This plate closes one side of a welded hull for a tracked rubble vehicle, and carries two wheel corners and a track frame.

Datum: midway between the wheel axes, y along, z up.

- It is welded to a folded floor-and-ends sheet with its outside at y ±592 and z -118, and 45 degree corners of 46 mm. A rim lies on top at z 197.
- Bearing housings with 112 mm barrels pass through at y ±460, z 0, each held by four M10 screws at ±56, ±44 from its axis. A 6 mm ring is welded inside round each.
- Track frame: M10 screws at (±266, 27) and (±272, -40).
- Ribs 5 mm thick and 27 mm deep are welded to its outside: level ones at z 132, 62, -8 and -78, and upright ones every 86 mm from y ±43. The level one at -8 and the uprights at y ±473 stop 60 mm from the barrels' axes; the others run past.
- A brake resistor needs M4 threads at (-185, -50) and (65, -50), and uses the wall as heat sink.
- Loads at one corner: 1.94 kN upward, 265 mm outboard, and 3.5 kN along y, 112 mm outboard.
- Outdoors, wet and gritty. 60 a year.

The wall has to weld to the hull, conduct heat and hold two bearing housings in line. 5052 sheet does the first two, and laser cutting gives the whole outline without tools.

The outline follows the folded sheet's outside, with 10 mm rounds at its bends, so the wall covers the sheet's edge and the weld runs along one continuous corner.

The corner loads make 1.94 x 0.265 = 0.51 kN m and 3.5 x 0.112 = 0.39 kN m. With screws 88 mm apart in height and 112 mm along, the worst one sees 2.9 + 1.7 = 4.6 kN. At 5 mm the wall, with the 6 mm ring behind it, gives them 11 mm to clamp. It also takes the M4 threads directly, with seven turns.

Bare 5 mm sheet would not carry the corner's moment. Held at floor and rim, 315 mm apart, it takes the 0.51 kN m as 1.63 kN at each edge. A strip as wide as the 180 mm ring runs 107 mm from the ring up to the rim, and would see 0.17 kN m on 750 mm3, roughly 230 MPa. 5052-H32 yields at about 190, and beside the ring's weld at only about 90. The wall therefore depends on the ribs outside. With the two uprights that cross it, the strip has about 2800 mm3, which makes roughly 60 MPa at the ribs' outer edges and less at the weld. No corner may be loaded before the ribs are welded on.

Welding would pull finished bores out of line. The 112.05 mm bores and the screw holes are therefore cut after it, in one set-up with the opposite wall. The M10 holes are 11 mm.

CAD program (build123d, mm):

```python
"""Side wall, drawn flat as it is when finished: X here is the hull's y, Y is its z, and the thickness runs along Z."""

import math
from build123d import *

PIVOT_Y = 460
TUB_Y = 592
TUB_TOP = 197
TUB_BOTTOM = -118
WALL, PAN, PAN_BEND, PAN_CHAMFER = 5, 4, 6, 46
BARREL_D = 112
WALL_BORE = BARREL_D + 0.05
HOUSING_SCREWS = [(u * 56, v * 44) for u in (-1, 1) for v in (-1, 1)]
CARRIER_POSTS = [(e * y, z) for e in (-1, 1) for y, z in ((266, 27), (272, -40))]
WALL_UNITS = {"Brake resistor": ((60, 235, 30), 125, 4, [(-60, -50, 90)])}  # at y and z inside each side wall, which is its heat sink
CLEAR = {3: 3.4, 4: 4.5, 5: 5.5, 6: 6.6, 8: 9, 10: 11, 12: 13}


def polar(r, degrees):
    return r * math.cos(math.radians(degrees)), r * math.sin(math.radians(degrees))


def circle_of(count, d, start=0):
    return [polar(d / 2, start + 360 * k / count) for k in range(count)]


def rounded(corners):
    """A polygon from (x, y) or (x, y, radius) corners."""
    with BuildSketch() as sketch:
        with BuildLine():
            Polyline(*[c[:2] for c in corners], close=True)
        make_face()
        for c in corners:
            if len(c) > 2:
                fillet(sketch.vertices().sort_by_distance((*c[:2], 0))[0], c[2])
    return sketch.sketch


def mirrored(half):
    """The corners of a whole outline from those of its right half."""
    return half + [(-c[0], *c[1:]) for c in reversed(half)]


def shifted(points, by):
    return [(x + by[0], y + by[1]) for x, y in points]


def holes(points, d):
    with Locations(*points):
        Circle(d / 2, mode=Mode.SUBTRACT)


def tub_corners(inset=0):
    """Half of the tub's side view, from the floor up to the rim."""
    slant, bend = inset * math.tan(math.radians(22.5)), PAN_BEND + PAN - inset
    return [(TUB_Y - PAN_CHAMFER - slant, TUB_BOTTOM + inset, bend), (TUB_Y - inset, TUB_BOTTOM + PAN_CHAMFER + slant, bend), (TUB_Y - inset, TUB_TOP)]


def unit_screws(units):
    """Thread and place of each screw that holds a unit."""
    return [(d, at) for _, reach, d, places in units.values() for x, y, turn in places for at in shifted(circle_of(2, 2 * reach, 90 + turn), (x, y))]


WALL_SCREWS = [(e * PIVOT_Y + u, v) for e in (-1, 1) for u, v in HOUSING_SCREWS]
RESISTOR_SCREWS = [at for _, at in unit_screws(WALL_UNITS)]

with BuildPart() as wall:
    with BuildSketch():
        add(rounded(mirrored(tub_corners())))
        holes([(-PIVOT_Y, 0), (PIVOT_Y, 0)], WALL_BORE)
        holes(WALL_SCREWS + CARRIER_POSTS, CLEAR[10])
        holes(RESISTOR_SCREWS, 4)
    extrude(amount=WALL)

result = wall.part
```
